A soft tail blade on our quadcopter needs a stiff holder that ties it to the top plate and the two rear posts.

Work from the point midway between those posts, on the plate's underside, x rearward, z up. The posts are 6 mm thick at y = ±14.5. The plate is 2 mm thick, with a notch in its rear edge: 23 mm wide at x = 3.5, 17 mm at x = -3.75, bottom at x = -5.6. The widths are to the sharp corners, which are then rounded by 1.5 and 6 mm. Screw heads of 5.7 mm sit on the plate above the posts and must bear on the plate itself.

The blade is 4 mm thick. Its keel reaches down to z = -2.8 and back to x = 2, and its tongue runs forward under the plate to x = -13. It is pushed in from the front, and then the holder slides on to the plate from the rear. The plate then goes down on to the posts with both in place. The blade's tip, at x = 17 and z = 23, can be knocked down with 50 N. Make 200 a year.

The shape wraps round a plate edge, two posts and a blade, so at 200 a year I print it in PA12.

Taken about the line of the posts, the knock tips the foot backward with 50 x 17 = 850 N mm. A yoke under the plate reaches forward to x = -16 and bears up against it; at a lever of about 14 mm that is some 60 N. On top, 2.4 mm wings spread the downward load and pass the screw heads by about 0.6 mm. Between them, a web fits the tail notch and sets the position.

The blade's slot is 3.9 mm wide, 0.1 mm under the blade, with a 1.6 mm floor and back wall. It is open at the top and the front, and flares at the front to lead the blade in.

Collars 8.4 mm across grip the posts. They are bored 5.9 mm and slit at the back, so that the nylon can bend open.

The model, in CadQuery:

```python
"""Fin foot."""

import math

import cadquery as cq

PLATE_T = 2  # lower, upper and top plate
POST_X, POST_Y = 73.5 / 2, 29 / 2


def both_sides(corners):
    """Corners (x, y, radius) of one side, and back along their mirror image."""
    return corners + [(x, -y, r) for x, y, r in reversed(corners) if y]


NOTCH_X, NOTCH_HALF, NOTCH_R = -24, 10.5, 3  # depth of the camera notch
TAIL_NOTCH = [(40.3, 11.5, 1.5), (33, 8.5, 6), (30.5, 0, 15)]  # under the fin's foot
TOP_CORNERS = [(NOTCH_X, NOTCH_HALF, NOTCH_R), (-43.8, NOTCH_HALF, 0.6), (-40, 19, 7.5), (-18, 18.7, 10), (-13.3, 14.3, 6), (3, 12.7, 120),
               (16, 13, 10), (19.5, 14.7, 6), (40.3, 18.5, 3.5), *TAIL_NOTCH]
POST_D = 6
PRINT_GAP = 0.3  # under the top plate; the web has no gap in the tail notch, where it seats
POST_GRIP, BORE_LEAD_IN = 0.1, 0.5  # each bore is drilled this much under its post, and springs open on it
POST_BORE = POST_D - POST_GRIP
SLIT_W = 1.2  # down the back of each collar: nylon grips by bending where TPU would stretch
GROOVE_LEAD_IN = 0.4
END_POSTS = [(0, POST_Y, -PRINT_GAP), (0, -POST_Y, -PRINT_GAP)]  # where the collars begin, at their tops
FIN_T = 4
KEEL_BACK = 2
KEEL_Z = -2.8
KEEL_TOP = 0.5
TONGUE_X = -13
FOOT_CORNERS = [(-11.4, 0, 8), (-9.8, 7.3, 4), (2.6, 11.8, 0.8), (2.6, 9.6, 0.8), (-1.6, 8, 4), (-2.9, 0, 20)]
FOOT_T, FOOT_TOE_T, FOOT_SLOPE_L, FOOT_ROUND = 2.4, 0.8, 7, 0.6
SOCKET_L, SOCKET_WALL = 8, 1.6
SOCKET_GRIP = 0.1  # the slot is this much narrower than the blade
COLLAR_D = 8.4
YOKE_RAMP_L, YOKE_RAMP_H = 2, 1
YOKE_Z = KEEL_Z - SOCKET_WALL
COLLAR_L = -PRINT_GAP - YOKE_Z
YOKE_CORNERS = [(-16, 5, 3), (-2.5, 9, 2), (-2.5, POST_Y, 0), (2.6, POST_Y, 0), *FOOT_CORNERS[3:]]  # bears under the plate when the tip is knocked


def outline(corners, z):
    """A closed outline at height z through corners (x, y, radius)."""
    points = [cq.Vector(x, y, 0) for x, y, _ in corners]
    path = cq.Workplane("XY", origin=(0, 0, z))
    for i, (_, _, r) in enumerate(corners):
        corner = points[i]
        back = (points[i - 1] - corner).normalized()
        ahead = (points[(i + 1) % len(points)] - corner).normalized()
        half_angle = back.getAngle(ahead) / 2
        setback = r / math.tan(half_angle)
        start, end = corner + back * setback, corner + ahead * setback
        path = path.lineTo(start.x, start.y) if i else path.moveTo(start.x, start.y)
        if r:
            middle = corner + (back + ahead).normalized() * (r / math.sin(half_angle) - r)
            path = path.threePointArc((middle.x, middle.y), (end.x, end.y))
    return path.close()


def post_grip(length):
    """What is cut from a collar, from its top down: bore, lead-in and slit."""
    r = POST_BORE / 2
    bore = (
        cq.Workplane("XZ")
        .polyline([(0, 0), (r, 0), (r, BORE_LEAD_IN - length), (r + BORE_LEAD_IN, -length), (0, -length)])
        .close()
        .revolve(360, (0, 0), (0, 1))
    )
    slit = cq.Workplane("XY", origin=(0, 0, -length)).box(POST_D, SLIT_W, length, centered=(False, True, False))
    return bore.union(slit)


toe, top = FOOT_CORNERS[0][0], PLATE_T + FOOT_T
mouth, half = YOKE_CORNERS[0][0], (FIN_T - SOCKET_GRIP) / 2

# wings, on the top plate
side = (
    cq.Workplane("XZ")
    .moveTo(-toe, PLATE_T)
    .lineTo(-toe, top)
    .lineTo(toe + FOOT_SLOPE_L, top)
    .tangentArcPoint((toe, PLATE_T + FOOT_TOE_T), relative=False)
    .lineTo(toe, PLATE_T)
    .close()
    .extrude(POST_Y, both=True)
)
wings = (
    outline(both_sides(FOOT_CORNERS), PLATE_T)
    .extrude(FOOT_T)
    .intersect(side)
    .edges("not(|Z or <Z)")
    .filter(lambda edge: abs(edge.Center().x - (toe + FOOT_SLOPE_L)) > 0.01)  # all but where the slope begins
    .fillet(FOOT_ROUND)
)

# web, which seats in the plate's tail notch when the collars lie under the screw holes
top_plate = outline(both_sides(TOP_CORNERS), -PRINT_GAP).extrude(PLATE_T + PRINT_GAP)
web = (
    outline(both_sides(FOOT_CORNERS), -PRINT_GAP)
    .extrude(PLATE_T + PRINT_GAP)
    .cut(top_plate.translate((-POST_X, 0, 0)))
)

# yoke under the plate, with a ramp that leads the plate in
ramp = (
    cq.Workplane("XZ")
    .moveTo(mouth, -PRINT_GAP)
    .line(0, -YOKE_RAMP_H)
    .line(YOKE_RAMP_L, YOKE_RAMP_H)
    .close()
    .extrude(POST_Y, both=True)
)
yoke = outline(both_sides(YOKE_CORNERS), YOKE_Z).extrude(COLLAR_L).cut(ramp)

# socket for the blade's keel: a slot with a floor and a back wall, open to the front
socket = (
    cq.Workplane("XY", origin=(KEEL_BACK + SOCKET_WALL - SOCKET_L, 0, YOKE_Z))
    .box(SOCKET_L, FIN_T + 2 * SOCKET_WALL, KEEL_TOP - YOKE_Z, centered=(False, True, False))
    .edges("|Z")
    .fillet(FOOT_ROUND)
)
slot = (
    cq.Workplane("XY", origin=(0, 0, KEEL_Z))
    .polyline([(KEEL_BACK, 0), (KEEL_BACK, half), (TONGUE_X, half), (mouth, half + GROOVE_LEAD_IN), (mouth, 0)])
    .mirrorX()
    .extrude(top - KEEL_Z)
)
foot = wings.union(web).union(yoke).union(socket).cut(slot)

# collars on the rear posts
for post in END_POSTS:
    collar = cq.Workplane("XY", origin=post).circle(COLLAR_D / 2).extrude(-COLLAR_L)
    foot = foot.union(collar).cut(post_grip(COLLAR_L).translate(post))

result = foot
```
